- Job: keeps an O-ring in its pocket, guides a sliding pin, and carries the small switch that the pin works.
- Datum: the outer face of the housing's boss, on the pin's axis.
- Housing: M8 × 1 thread 11 mm deep, then a 7 mm bore to 12.5 mm, where the O-ring's 4.2 mm pocket begins.
- Pin: stainless, 2.5 mm, slides 2 mm and must not bind.
- Switch: an eye bracket 2.5 mm thick with an 8.2 mm hole, held by an M8 × 1 nut 4 mm high. The eye's seat lies 4 mm outside the datum.
- Load: 3 bar of water behind the O-ring, about 3 N.
- Environment: water to 85 °C inside, warm dry air outside.
- Quantity: 20,000 a year.

One turned piece can do all three jobs, since they share an axis. I cut it from 12 mm hexagon brass bar: the flats are there already for the spanner, and brass runs well against a stainless pin.

The hexagon is 4 mm high, and its outer face is the seat for the switch. Inward, an M8 × 1 thread ends in a 6.6 mm nose that reaches 12.4 mm. That stops 0.1 mm short of the step at 12.5, so the hexagon seats first and the nose still closes the O-ring's pocket.

Outward, a 7 mm stud takes the 2.5 mm eye and the 4 mm nut, with 0.5 mm left over. Both threads have a relief at the hexagon so that the parts screw home.

The 2.6 mm bore runs the full 23.4 mm. With 0.05 mm a side it keeps the pin straight and leaves the O-ring too small a gap to creep into.

The part in CadQuery (millimetres):

```python
"""Gland."""

from math import cos, radians
import cadquery as cq

GLAND_DEEP = 12.5
SENSOR_PIN_D = 2.5
GLAND_AF, GLAND_HEAD, GLAND_NOSE, GLAND_L, GLAND_STUD = 12, 4, 6.6, GLAND_DEEP - 0.1, 7


def turned(points):
    """A profile of (radius, z), revolved."""
    return cq.Workplane("XZ").polyline(points).close().revolve(360, (0, 0, 0), (0, 1, 0))


nose, top = GLAND_NOSE / 2, GLAND_HEAD + GLAND_STUD
gland = (
    cq.Workplane("XY")
    .polygon(6, GLAND_AF / cos(radians(30)))
    .extrude(GLAND_HEAD)
    .union(turned([(0, 0), (nose, 0), (nose, -2), (4, -2), (4, 3.2 - GLAND_L), (nose, 2.5 - GLAND_L), (nose, -GLAND_L), (0, -GLAND_L)]))  # M8 x 1
    .union(turned([(0, GLAND_HEAD), (nose, GLAND_HEAD), (nose, GLAND_HEAD + 1.5), (4, GLAND_HEAD + 1.5), (4, top - 0.6), (3.4, top), (0, top)]))  # M8 x 1, for the switch's nut
    .faces(">Z")
    .workplane(origin=(0, 0, top))
    .hole(SENSOR_PIN_D + 0.1)
)

result = gland
```
